A gearbox stands upright on a robot track's carriage and drives a pinion along a rack; this part joins it to the deck and lets the tooth backlash be set. All positions are from the gearbox's axis. The deck has a 160 mm opening there and six M10 threads, 110 mm to each side, at 0 and ±70 mm along the track. The gearbox has a 160 mm square flange 16 mm thick, a pilot of 130 mm that is 12 mm long, and four holes for M10 × 30 screws on a 195 mm circle. The rack's pitch line lies 63.7 mm to one side, and the gearbox must move a few millimetres toward or away from it. The teeth push hardest when the motor's 16 N m brake stops the carriage through the 10:1 gearbox: 2.5 kN along the track, 0.97 kN away from the rack and 0.89 kN up or down. Sixty a year, in oil mist.

Backlash can only be set if the gearbox moves square to the rack and is then held fast. This plate moves with it. Six slots, 11 mm wide with 6 mm between their end centres, run toward the rack and give 3.5 mm each way. The screws hold by friction: at only 5 kN each and a coefficient of 0.15 they grip (6 × 5 − 0.89) × 0.15 = 4.4 kN, against some 4.0 kN from the teeth, twist included.

The plate is S235, 250 × 200 × 15 mm. The thickness holds the whole 12 mm pilot, and the gearbox screws enter 14 mm into their threads without touching the deck. The width puts the slots outside the 160 mm flange, so the screws can be reached with the gearbox in place.

The outline is laser cut from bright plate, which is flat enough as bought. The 130 mm bore locates the gearbox, so it is milled, as are the slots. A 1 mm chamfer leads the pilot in.

The part in CadQuery (millimetres):

```python
"""Drive plate. The bore locates the gearbox by its pilot; the slots let the plate slide toward or away from the rack, to set the backlash."""

import cadquery as cq

SIDES = (1, -1)
DRIVE_W = 250
DRIVE_L = 200
DRIVE_T = 15
DRIVE_SCREWS = [(s * 110, y) for s in SIDES for y in (-70, 0, 70)]
SLOT_W, SLOT_RUN = 11, 6
FLANGE_PCD = 195
PILOT_D = 130

plate = (
    cq.Workplane("XY")
    .box(DRIVE_W, DRIVE_L, DRIVE_T, centered=(True, True, False))
    .edges("|Z")
    .fillet(4)
    .faces(">Z")
    .workplane(origin=(0, 0, DRIVE_T))
    .cskHole(PILOT_D, PILOT_D + 2, 90)
    .pushPoints(DRIVE_SCREWS)
    .slot2D(SLOT_RUN + SLOT_W, SLOT_W)
    .cutThruAll()
    .faces(">Z")
    .workplane(origin=(0, 0, DRIVE_T))
    .polarArray(FLANGE_PCD / 2, 45, 360, 4)
    .hole(10)
)

result = plate
```
